- Job: under the deck of a laboratory lift, hold the winch motor, the fixed rope pulleys and the foot of a gas spring.
- Datum: the motor's axis, in the plane on which the pulleys' pin seats. "In" is away from the pulleys.
- Motor: NEMA 23, on the inner side; pilot 38.1 mm, four M4 screws on a 47.14 mm square.
- Pulley pin: M5, 86 mm back and 2 mm down. Three 3 mm rope-keeper pins stand 13.9 mm from it, in front, behind and below.
- Gas spring: 15 mm tube, axis 86 mm back and 17.75 mm in. Its M5 end seats 31 mm down.
- Deck: underside 16 mm up; two M4 screws from above, 59 and 113 mm back, 19.25 mm in. Near the motor a hood gives 32 mm of height.
- Floor: 41.5 mm down.
- Loads: spring 155 N down; rope up to 155 N up at the pulley, or none when slack.
- 800 a year.

Spring and rope pull against each other, so one piece should join them and spare the deck most of the force. A single sheet does it: 4 mm mild steel, laser cut, bent and zinc plated, with no press tool to pay for.

The flat web carries motor and pulley. Two flanges turn in at the top and meet the deck. Between them is a 20 mm gap for the spring's 15 mm tube. Below the gap a 20 mm wide tab turns in as the spring's seat.

That tab is the weak section. The spring's axis lies 15.75 mm from the middle of the web, so 155 × 15.75 = 2,440 N mm acts on 53 mm³, or 46 MPa against a yield of 235.

The thickness also gives the tapped M4 and M5 holes five turns or more, so the motor's and the deck's screws need no nuts. Inside bend radii equal the sheet's thickness. The keeper pins press into plain 3 mm holes.

CAD program (CadQuery, mm):

```python
"""Winch plate. The origin is the brief's datum; x points up, y back and z in."""

import cadquery as cq

CAST_WALL = 4
PLINTH_TOP = 68
TOWER_Y = 169
PLATE_X = 15.25
PLATE_T = 4
PLATE_FACE = PLATE_X + PLATE_T
STRUT_X = 1.5
STRUT_SEAT = 17
LOWER_PULLEY_Z = 46
WINCH_Y = 83
WINCH_Z = 48
WINCH_T = 4
WINCH_SCREWS = [(0, 142), (0, 196)]
NEMA23 = 47.14
KEEPER_R = 13.9

KEEPERS = [(-KEEPER_R, 0), (0, KEEPER_R), (KEEPER_R, 0)]


def folded(y0, y1, bend_x, leg, t, r):
    """A flange on a sheet that lies on z = 0: it turns up at bend_x, and ends at the height leg."""
    return (
        cq.Workplane("XZ", origin=(0, y1, 0))
        .lineTo(bend_x, 0)
        .tangentArcPoint((bend_x + r + t, r + t), relative=False)
        .lineTo(bend_x + r + t, leg)
        .lineTo(bend_x + r, leg)
        .lineTo(bend_x + r, r + t)
        .tangentArcPoint((bend_x, t), relative=False)
        .lineTo(0, t)
        .close()
        .extrude(y1 - y0)
    )


WINCH_BEND, SEAT_BEND = PLINTH_TOP - CAST_WALL - WINCH_Z - 2 * WINCH_T, WINCH_Z - STRUT_SEAT - WINCH_T
WINCH_MID, WINCH_LEG = TOWER_Y - WINCH_Y, 27
SEAT_TAB = (WINCH_MID - 10, WINCH_MID + 10)  # the gas spring stands on it, and passes between the two flanges
WINCH_FLANGES = [(WINCH_MID - 34, SEAT_TAB[0]), (SEAT_TAB[1], WINCH_MID + 34)]
WINCH_WEB = [(-28, -28), (28, -28), (28, 29), (WINCH_BEND - 3, 29), (WINCH_BEND - 3, WINCH_FLANGES[1][1]), (-16, WINCH_FLANGES[1][1]),
             (3 - SEAT_BEND, SEAT_TAB[1]), (3 - SEAT_BEND, SEAT_TAB[0]), (-28, 29)]

# web, with rounded corners around the motor and at the far end
part = (
    cq.Workplane("XY")
    .polyline(WINCH_WEB)
    .close()
    .extrude(WINCH_T)
    .edges("|Z")
    .filter(lambda e: e.Center().y < 30)
    .fillet(3)
    .edges(cq.selectors.NearestToPointSelector((-16, WINCH_FLANGES[1][1], WINCH_T / 2)))
    .fillet(3)
)

# flanges and the seat of the gas spring
for flange in WINCH_FLANGES:
    part = part.union(folded(*flange, WINCH_BEND, WINCH_LEG, WINCH_T, WINCH_T))
part = part.union(folded(*SEAT_TAB, SEAT_BEND, WINCH_LEG, WINCH_T, WINCH_T).mirror("YZ"))

# holes in the web
part = (
    part.copyWorkplane(cq.Workplane("XY"))
    .circle(19.2)  # NEMA 23
    .cutBlind(WINCH_T)
    .copyWorkplane(cq.Workplane("XY"))
    .rarray(NEMA23, NEMA23, 2, 2)
    .circle(4 / 2)  # M4
    .cutBlind(WINCH_T)
    .copyWorkplane(cq.Workplane("XY"))
    .pushPoints([(LOWER_PULLEY_Z - WINCH_Z, WINCH_MID)])
    .circle(5 / 2)  # M5
    .cutBlind(WINCH_T)
    .copyWorkplane(cq.Workplane("XY"))
    .pushPoints([(LOWER_PULLEY_Z - WINCH_Z - z, WINCH_MID + y) for y, z in KEEPERS])
    .circle(3 / 2)
    .cutBlind(WINCH_T)
)

# holes in the seat and in the flanges
part = (
    part.copyWorkplane(cq.Workplane("YZ", origin=(-SEAT_BEND - 2 * WINCH_T, 0, 0)))
    .pushPoints([(WINCH_MID, PLATE_FACE - STRUT_X)])
    .circle(5.5 / 2)
    .cutBlind(WINCH_T)
    .copyWorkplane(cq.Workplane("YZ", origin=(WINCH_BEND + WINCH_T, 0, 0)))
    .pushPoints([(y - WINCH_Y, PLATE_FACE - x) for x, y in WINCH_SCREWS])
    .circle(4 / 2)  # M4
    .cutBlind(WINCH_T)
)

result = part
```
